Behind a hatch in the robot's tail sit five controls. They must stay on the frame, wired, when the tail cover comes off.

Controls: a rotary main switch (22 mm barrel, 48 mm square body behind), a network socket (22 mm) and three small ones (16 mm barrels with 2 mm keys, 22 mm bodies). Knobs stand out up to 20 mm.

Measure x rearward from the wheelbase's middle, z from the floor. The cover's opening is 166 by 94 mm, centred at z 334. The skin there slopes from about x 381 at z 298 to 367 at z 370. The hatch's inner face lies 7 mm under it, and so does the cover's round the opening. The hatch is held by 6 by 2 mm magnets, 76 mm either side, and hangs on a cord.

The frame's beam has a rear face at x 255, which ends at z 286, with M6 threads at ±55, z 268. Allow for a 150 N palm on any control. Yearly quantity: 100.

The panel has to bridge from the beam to the opening, and be a tidy box for fingers. I print it in PA12 powder as one piece: well, legs and hatch seat together, with no tool at 100 a year.

The well is 134 by 72 mm with its floor at x 334. That leaves at least 24 mm under the hatch for the 20 mm knobs. A rim follows the sloping skin behind the opening; the hatch lands on it, and it holds the magnets in 6.2 mm pockets. It is cut back behind the hatch's top edge, so a push there tips the lower edge out.

The small controls sit 35 mm apart, with notches for their keys. A 48.5 mm square rim behind the floor keeps the main switch from turning.

Two legs, 5 mm thick, run down to the beam. A palm on the highest control, 37 mm to one side, puts 116 N on one leg, 85 mm above the screws. Across its slope the leg is about 35 mm deep, so its stress is about 10 MPa. The foot bears more. It tips on the beam's top edge, 18 mm above the screw, which then pulls with 116 x 67 / 18 = 430 N, 9.5 mm beside the leg. That bends the foot, 34 mm high and 5 mm thick, to about 29 MPa. Printed PA12 breaks at about 45 MPa, so it holds, by a factor of 1.5.

CAD program (build123d, mm):

```python
"""Service panel. It stays on the frame with all its leads when the tail comes off. A rim boxes in the main switch's body, and notches key the small controls.
Here x runs forward, so the brief's rearward x is negative; y runs to the robot's left."""

import math
from functools import cache
from build123d import *

CUT = Mode.SUBTRACT
SIDES = (-1, 1)  # right, left
CLEAR = {2.5: 2.9, 3: 3.4, 4: 4.5, 5: 5.5, 6: 6.6, 8: 9}  # clearance holes
WHEELBASE = 414
AXLE_X = WHEELBASE / 2
WALL = 3
SILL_Z, SILL_PLAN = 60, (384, 366, 200, 238, -354, 226, -366, 80, 30)
CREASE_PLAN = (400, 378, 224, 260, -382, 250, -396, 80, 32)
CREST_Z, CREST_PLAN = 540, (366, 340, 166, 207, -323, 203, -334, 45, 25)
CREASE_Z, CREASE_X, CREASE_RUN, CREASE_FALL = 240, -80, 310, 20  # the waist crease arches over its highest point
NOSE_DIP_X, NOSE_DIP_RUN = 300, 100
TAIL_FACET_DEPTH = 4
BOND = 0.15
HATCH_W, HATCH_H, HATCH_Z, HATCH_MAGNET_Y = 166, 94, 334, 76
SERVICE_X, SERVICE_WELL, SERVICE_SCREW, SWITCH_BODY = -334, (134, 72), (55, 268), (48, 34)  # the panel behind the hatch stands on the rear beam
CONTROLS = {"Main switch": (-38, 334, 22), "Service socket": (37, 318, 22), "Reset button": (2, 353, 16), "Brake release": (37, 353, 16), "Rescue socket": (2, 318, 16)}  # on it: y, z, thread
BEAM_W = 96
BEAM_TOP = 286


def crease_z(x):
    return CREASE_Z - CREASE_FALL * ((x - CREASE_X) / CREASE_RUN) ** 2 - 1.6 * CREASE_FALL * (max(x - NOSE_DIP_X, 0) / NOSE_DIP_RUN) ** 2


def turning(points):
    """+1 if the outline runs counter-clockwise."""
    return math.copysign(1, sum(a[0] * b[1] - a[1] * b[0] for a, b in zip(points, points[1:] + points[:1])))


def outline(points, plane=Plane.XY, radius=0, inside=0):
    """A face from its corners, with a radius on the outside corners and another on the inside ones."""
    bend = lambda a, b, c: turning(points) * (Vector(b) - Vector(a)).normalized().cross((Vector(c) - Vector(b)).normalized()).Z
    bends = [(b, bend(a, b, c)) for a, b, c in zip(points[-1:] + points, points, points[1:] + points[:1])]
    with BuildSketch() as sketch:
        Polygon(*points[::int(turning(points))], align=None)
        for size, way in ((radius, 1), (inside, -1)):
            corners = [v for v in sketch.vertices() if any(b * way > 0.02 and (Vector(p) - Vector(v)).length < 1e-5 for p, b in bends)]
            if size and corners:
                fillet(corners, size)
    return plane * sketch.sketch.face()


def prism(points, plane, start=-500, end=500, radius=0, inside=0):
    """An outline drawn out along its plane's normal. Plane.XZ takes (x, z) and runs toward the right side; Plane.YZ takes (y, z)."""
    return Solid.extrude(outline(points, plane.offset(start), radius, inside), plane.z_dir * (end - start))


def block(x0, x1, y0, y1, z0, z1):
    return Solid.make_box(abs(x1 - x0), abs(y1 - y0), abs(z1 - z0), Plane((min(x0, x1), min(y0, y1), min(z0, z1))))


def rod(start, way, d, length):
    return Solid.make_cylinder(d / 2, length, Plane(start, z_dir=way))


def plan_wire(plan, inset, height):
    """One ring of the skin: four long arcs and four corners, lifted to height(x)."""
    nose, fx, fy, waist, rx, ry, tail, front_r, rear_r = plan
    with BuildSketch() as sketch:
        with BuildLine():
            ThreePointArc((fx, -fy), (nose, 0), (fx, fy))
            ThreePointArc((fx, fy), (0, waist), (rx, ry))
            ThreePointArc((rx, ry), (tail, 0), (rx, -ry))
            ThreePointArc((rx, -ry), (0, -waist), (fx, -fy))
        make_face()
        fillet(sketch.vertices().group_by(Axis.X)[-1], front_r)
        fillet(sketch.vertices().group_by(Axis.X)[0], rear_r)
        if inset:
            offset(amount=-inset)
    edges = []
    for arc in sorted(sketch.edges(), key=lambda e: (math.atan2((e @ 0.5).Y, (e @ 0.5).X) + 0.1) % math.tau):
        spots = [arc @ (k / 8) for k in range(9)]
        if spots[0].cross(spots[-1]).Z < 0:
            spots.reverse()
        edges.append(Edge.make_spline([Vector(p.X, p.Y, height(p.X)) for p in spots], parameters=list(range(9))))
    return Wire(edges)


@cache
def skin(inset=0):
    """The body as one solid, leaning in above and below the waist crease."""
    rings = [(SILL_PLAN, lambda x: SILL_Z), (CREASE_PLAN, crease_z), (CREST_PLAN, lambda x: CREST_Z)]
    return Solid.make_loft([plan_wire(plan, inset, height) for plan, height in rings], ruled=True)


OUTWARD = {"side": Vector(0, -1, 0), "nose": Vector(1, 0, 0), "tail": Vector(-1, 0, 0)}


@cache
def on_skin(face, u, z, inset=0):
    """Point and outward normal of the right side at x = u, or of the nose or tail at y = u."""
    start = Vector(u, 0, z) if face == "side" else Vector(0, u, z)
    return max(skin(inset).find_intersection_points(Axis(start, OUTWARD[face])), key=lambda hit: hit[0].dot(OUTWARD[face]))


def spot(x, y, z, way=(0, 0, 1)):
    """A place whose z axis points along way: out of a hole, or from a screw's tip to its head."""
    return Location(Plane((x, y, z), z_dir=way))


def cut_at(tool, places):
    add([place * tool for place in places], mode=CUT)


def drill(d, depth, places, over=0):
    cut_at(rod((0, 0, over), (0, 0, -1), d, depth + over), places)


def plate(length, width, z0, z1, radius, x=0, y=0):
    corners = [(x + a * length / 2, y + b * width / 2) for a, b in ((1, 1), (-1, 1), (-1, -1), (1, -1))]
    return prism(corners, Plane.XY, z0, z1, radius)


def rectangle(u, v, width, height):
    return [(u + a * width / 2, v + b * height / 2) for a, b in ((1, 1), (-1, 1), (-1, -1), (1, -1))]


BEAM_BACK_X = -AXLE_X - BEAM_W / 2


def service_screws(x):
    return [spot(x, s * SERVICE_SCREW[0], SERVICE_SCREW[1], (-1, 0, 0)) for s in SIDES]


def layer(outer, inner):
    """What lies between two depths under the skin."""
    return skin(outer) - skin(inner)


def skin_place(face, u, z, inset=0):
    p, n = on_skin(face, u, z, inset)
    return spot(*p, n)


def hatch_prism(grow):
    return prism(rectangle(0, HATCH_Z, HATCH_W + 2 * grow, HATCH_H + 2 * grow), Plane.YZ, -420, -300, radius=8 + grow)


HATCH_DEPTH, HATCH_TIP_Z = TAIL_FACET_DEPTH + WALL, HATCH_Z + 15
TETHER = (58, HATCH_Z - 28)  # y and z of the cord that the open hatch hangs on


def hatch_magnets():
    return [skin_place("tail", s * HATCH_MAGNET_Y, HATCH_Z, HATCH_DEPTH + BOND) for s in SIDES]


def control_place(name):
    return spot(SERVICE_X, *CONTROLS[name][:2], (-1, 0, 0))


(width, height), (screw_y, screw_z), x = SERVICE_WELL, SERVICE_SCREW, BEAM_BACK_X
well = lambda grow, back: prism(rectangle(0, HATCH_Z, width + 2 * grow, height + 2 * grow), Plane.YZ, -420, back, radius=6 + grow)
above = lambda z: block(-420, -300, -120, 120, z, 420)
leg = [(SERVICE_X, HATCH_Z - 30), (x - 5, screw_z - 16), (x, screw_z - 16), (x, BEAM_TOP), (x - 5, BEAM_TOP + 10), (SERVICE_X, HATCH_Z + 24)]
switch, body = control_place("Main switch"), SWITCH_BODY[0] + 0.5
with BuildPart() as box:
    add([layer(HATCH_DEPTH + 1, 11) & hatch_prism(10), layer(HATCH_DEPTH + BOND, 10) & hatch_prism(-0.8)])
    add(skin(9) & well(2.5, SERVICE_X + WALL))
    add(layer(9, 13.5) & hatch_prism(10) & above(HATCH_TIP_Z - 5))
    add((hatch_prism(0) & above(HATCH_TIP_Z)) - skin(10.5), mode=CUT)  # a push on the hatch's top edge tips its lower edge out
    for s in SIDES:
        add(prism(leg, Plane.XZ, s * width / 2 - 2.5, s * width / 2 + 2.5))
        add(block(x - 5, x, s * (screw_y - 10), s * width / 2, screw_z - 16, BEAM_TOP))
    add(switch * (plate(body + 5, body + 5, -WALL - 6, -WALL, 6) - plate(body, body, -WALL - 6, -WALL, 4)))
    add(well(0, SERVICE_X), mode=CUT)
    for name, (_, _, d) in CONTROLS.items():
        drill(d + 0.4, WALL, [control_place(name)])
        if d < 22:
            add(control_place(name) * block(0, d / 2 + 1.8, -1.2, 1.2, -WALL, 0), mode=CUT)
    drill(CLEAR[6], 5, service_screws(x - 5))
    drill(2, WALL, [spot(SERVICE_X, *TETHER, (-1, 0, 0))])
    drill(6.2, 2, hatch_magnets(), over=1)

result = box.part
```
